A wave spring preloads the rear bearing of a small motor, and a retaining ring holds the spring in. The ring is open at one side, with a gap of 6 mm, so the spring's crests need a whole face to stand on.

Measured from the bearing's rear face, along the shaft: the spring takes 0 to 2 mm and the ring starts at 2.8 mm. The bore round them is 30.01 mm. The spring is 29.6 mm outside and 24.7 mm inside. The ring supports from about 13 mm radius outward. The shaft turns in the middle: 10 mm across up to 0.5 mm, then down to 6.35 mm from 1.3 mm on.

The force is up to 90 N and steady. The motor has no shaft seal, so dust should find as small a way in as possible. Quantity: 20,000 a year.

The room between spring and ring is 0.8 mm, so that is the thickness. Spring and ring press on nearly the same radius, so the 90 N hardly bends the washer, even at this thickness. It bridges the ring's gap and gives every crest a flat face.

The outside is 29.8 mm, which slides down the 30.01 mm bore with 0.1 mm a side and covers the whole spring.

A washer as narrow as the spring would carry the load as well. I take it inward to a 7 mm bore instead, so that it covers most of the bearing. A 9 mm bore would leave 1.3 mm all round the 6.35 mm shaft, and coarse dust would get through. At 7 mm the way in is 0.3 mm all round, and the shaft still runs 0.2 mm clear when the washer lies against one side of the motor's bore.

Stainless 304 strip needs no coating in the open rear end, and a plain ring is one stamping.

The part in FreeCAD (millimetres):

```python
"""Rear washer."""

import FreeCAD as App
import Part
from FreeCAD import Vector

WASHER_D, WASHER_BORE, WASHER_T = 29.8, 7, 0.8
outside = WASHER_D
bore = WASHER_BORE
thickness = WASHER_T

ring = Part.makeCylinder(outside / 2, thickness).cut(Part.makeCylinder(bore / 2, thickness))

result = ring
Part.show(result)
```
